Hydrogen forms at 30 bar inside this frame, one to each electrolyzer cell. Datum: its centre.

- Below lies a membrane with a film edge, above a titanium plate, both 684 mm square.
- It surrounds square-cornered layers 547.5 mm square and is 2.2 mm thick. The uppermost layer, 1.3 mm high, lets the gas out along x at both ends.
- Hydrogen leaves by slots 60 × 6 at x ±289, y ±117.
- Water at 3 bar passes through manifolds at y ±294: six a side, 95 × 14, at 101 pitch. Risers 16 mm wide above them, at x ±58.5, ±175.5 and ±292.5, must stay open.
- Under the membrane a hard sheet 551 mm square may stand 0.14 mm proud; the clamp must not bear on it.
- 20 mm bolt sleeves: square ring at ±321.75, twelve a side, 58.5 pitch. 20 mm pins: (−234, −321.75), (117, 321.75).
- 80 °C, insulating; 1,500 a year.

The wall between window and water manifold is the weak place. It is 13 mm wide and has 30 bar on one side. Over a 95 mm manifold it would bend to about 99 MPa at the seal grooves, too much for PEI at 80 °C. Two 7 mm ties across each manifold cut the longest span to 31.5 mm and the stress to 11 MPa, and they stand clear of the risers.

The frame is milled from PEI sheet on a router, so each face can be skimmed with its grooves. These are 2.8 × 1.55 mm for 2 mm O-rings: one loop round window and hydrogen slots, one round the rim. Underneath they run 4.3 mm further out, because grooves back to back would meet.

The top has a header 2 mm wide at each x end of the window, and ten channels a side, 3 × 0.7 mm, to the slots. Drilled corners make room for the square layers. A relief underneath, 554 mm square and 0.3 deep, clears the proud sheet.

The model, in build123d:

```python
"""Cathode frame. Seal grooves in each face; headers and hydrogen channels face the plate above.
The underside is relieved round the window, so that the clamp passes outside the porous layer.
The origin is the centre of the underside."""

from build123d import *

BOLTS_A_SIDE, BOLT_PITCH = 12, 58.5
BOLT_RING = (BOLTS_A_SIDE - 1) * BOLT_PITCH / 2
SLEEVE_HOLE = 21
TAB_W, TAB_REACH, TAB_R, TAB_ROOT_R = 560, 455, 25, 10
CELL_W = 684
CELL_R = 20
CATHODE_FIELD_H = 1.3
PAPER_T = 0.2
MAT_T = 0.8
MEMBRANE_T, BORDER_T = 0.2, 0.3
CATHODE_T = MEMBRANE_T + PAPER_T + MAT_T + CATHODE_FIELD_H - BORDER_T
WINDOW = 548
WINDOW_R = 2
RIM_ROOM_W, RIM_ROOM_H, RIM_ROOM_R = 554, 0.3, 3  # keeps the cathode frame off the porous layer, which may stand 0.14 proud
HEADER_W, GAS_HEADER_H = 2, 0.8  # across each end of the cathode flow field
RELIEF_D, RELIEF_SPAN = 4, 546  # room for the square corners of spring mat and cathode flow field
PIN_HOLE = 20.3
WATER_MANIFOLD, WATER_SLOT_W = 294, 14
WATER_SLOTS, WATER_SLOT_L, WATER_SLOT_PITCH = 6, 95, 101
GAS_MANIFOLD, GAS_SLOT_W, GAS_SLOT_L = 289, 6, 60
GAS_CHANNELS, GAS_CHANNEL_PITCH, GAS_CHANNEL_W, GAS_CHANNEL_H = 5, 10, 3, 0.7
TIE_W = 7  # ties cross a frame's manifolds where their wall parts hydrogen from water
WATER_TIES = (36, 70, 134, 164, 236, 269)  # to each side of the middle, clear of the risers
GROOVE_W, GROOVE_H = 2.8, 1.55  # squeeze 18 to 27%; with cord, floor and face all at their limits 13 to 30%, and the groove 84% full
STAGGER = 4.3  # a groove in a frame's underside runs so far outside its fellow in the top: each seal bears on solid land
CATHODE_LOOP = 590, 558, 10  # holds the hydrogen in the cathode frame's window and manifolds
RIM_LOOP = 608, 608, 10  # holds water and oxygen inside the tie bolts
PORT_PITCH, GAS_PORT_Y = 2 * BOLT_PITCH, 2 * BOLT_PITCH


def row(count, pitch, about=(0,)):
    """Evenly spaced places about each of the given middles."""
    return [middle + (i - (count - 1) / 2) * pitch for middle in about for i in range(count)]


BOLT_ROW = row(BOLTS_A_SIDE, BOLT_PITCH)
BOLTS = [(x, y) for y in BOLT_ROW for x in BOLT_ROW if BOLT_RING in (abs(x), abs(y))]
PINS = [(-4 * BOLT_PITCH, -BOLT_RING), (2 * BOLT_PITCH, BOLT_RING)]  # the layers go on one way only
WATER_PORT_X, WATER_SLOT_X = row(WATER_SLOTS, PORT_PITCH), row(WATER_SLOTS, WATER_SLOT_PITCH)
WATER_TIE_X = [side * x for side in (-1, 1) for x in WATER_TIES]
GAS_SLOT_Y = (-GAS_PORT_Y, GAS_PORT_Y)
GAS_CHANNEL_Y = row(GAS_CHANNELS, GAS_CHANNEL_PITCH, GAS_SLOT_Y)
MIDDLE = [(0, 0)]
RELIEFS = [(x, y) for x in row(2, RELIEF_SPAN) for y in row(2, RELIEF_SPAN)]
PORTS = [(x, side * WATER_MANIFOLD, (0, side, 0)) for side in (-1, 1) for x in WATER_PORT_X] + [
    (side * GAS_MANIFOLD, y, (side, 0, 0)) for side in (1, -1) for y in GAS_SLOT_Y]
RISERS = [(x, y) for x, y, _ in PORTS]


def slots(length, middles, ties):
    """Middle and length of each opening that the ties leave of a row of manifolds."""
    ends = sorted(row(2, length, middles) + row(2, TIE_W, ties))
    return [((start + end) / 2, end - start) for start, end in zip(ends[::2], ends[1::2])]


def cut_water_manifolds(ties=()):
    """The water slots, in the sketch that is being drawn."""
    for x, length in slots(WATER_SLOT_L, WATER_SLOT_X, ties):
        with Locations((x, -WATER_MANIFOLD), (x, WATER_MANIFOLD)):
            SlotOverall(length, WATER_SLOT_W, mode=Mode.SUBTRACT)


def cut_gas_manifolds(ties=()):
    """The hydrogen slots, in the sketch that is being drawn."""
    for y, length in slots(GAS_SLOT_L, GAS_SLOT_Y, ties):
        with Locations((-GAS_MANIFOLD, y), (GAS_MANIFOLD, y)):
            SlotOverall(length, GAS_SLOT_W, rotation=90, mode=Mode.SUBTRACT)


def layer_sketch(width, radius, risers=0, manifolds=False, tab=False, water_ties=(), gas_ties=()):
    """Outline of a clamped layer, with its holes for the tie bolts and guide pins."""
    with BuildSketch() as layer:
        RectangleRounded(width, width, radius)
        if tab:
            Rectangle(TAB_W, TAB_REACH, align=(Align.CENTER, Align.MAX))
            fillet(layer.vertices().sort_by_distance((0, 0, 0))[:2], TAB_ROOT_R)
            fillet(layer.vertices().group_by(Axis.Y)[0], TAB_R)
        with Locations(*BOLTS):
            Circle(SLEEVE_HOLE / 2, mode=Mode.SUBTRACT)
        with Locations(*PINS):
            Circle(PIN_HOLE / 2, mode=Mode.SUBTRACT)
        if risers:
            with Locations(*RISERS):
                Circle(risers / 2, mode=Mode.SUBTRACT)
        if manifolds:
            cut_water_manifolds(water_ties)
            cut_gas_manifolds(gas_ties)
    return layer.sketch


def loop_sketch(loop, outward=0):
    """What a seal's middle line encloses, or a line that runs so far outside it."""
    width, length, radius = loop
    with BuildSketch() as inside:
        if width == 2 * radius:
            SlotOverall(length + 2 * outward, width + 2 * outward, rotation=90)
        else:
            RectangleRounded(width + 2 * outward, length + 2 * outward, radius + outward)
    return inside.sketch


def grooves_sketch(gas_loop, gas_places, outward=0, width=GROOVE_W):
    """The seal grooves in one face of a frame: one along its rim, and those that hold the hydrogen."""
    with BuildSketch() as grooves:
        for loop, places in ((RIM_LOOP, MIDDLE), (gas_loop, gas_places)):
            outer, inner = loop_sketch(loop, outward + width / 2), loop_sketch(loop, outward - width / 2)
            with Locations(*places):
                add(outer)
                add(inner, mode=Mode.SUBTRACT)
    return grooves.sketch


top = Plane.XY.offset(CATHODE_T)
with BuildPart() as frame:
    extrude(layer_sketch(CELL_W, CELL_R, manifolds=True, water_ties=WATER_TIE_X), amount=CATHODE_T)
    with BuildSketch():
        Rectangle(WINDOW, WINDOW)
        with Locations(*RELIEFS):
            Circle(RELIEF_D / 2)
    extrude(amount=CATHODE_T, mode=Mode.SUBTRACT)
    with BuildSketch():
        RectangleRounded(RIM_ROOM_W, RIM_ROOM_W, RIM_ROOM_R)
    extrude(amount=RIM_ROOM_H, mode=Mode.SUBTRACT)
    with BuildSketch(top):
        RectangleRounded(WINDOW + 2 * HEADER_W, WINDOW, WINDOW_R)
    extrude(amount=-GAS_HEADER_H, mode=Mode.SUBTRACT)
    extrude(grooves_sketch(CATHODE_LOOP, MIDDLE, STAGGER), amount=GROOVE_H, mode=Mode.SUBTRACT)
    extrude(top * grooves_sketch(CATHODE_LOOP, MIDDLE), amount=-GROOVE_H, mode=Mode.SUBTRACT)
    with BuildSketch(top):
        with Locations(*[(0, y) for y in GAS_CHANNEL_Y]):
            Rectangle(2 * GAS_MANIFOLD, GAS_CHANNEL_W)
    extrude(amount=-GAS_CHANNEL_H, mode=Mode.SUBTRACT)

result = frame.part
```
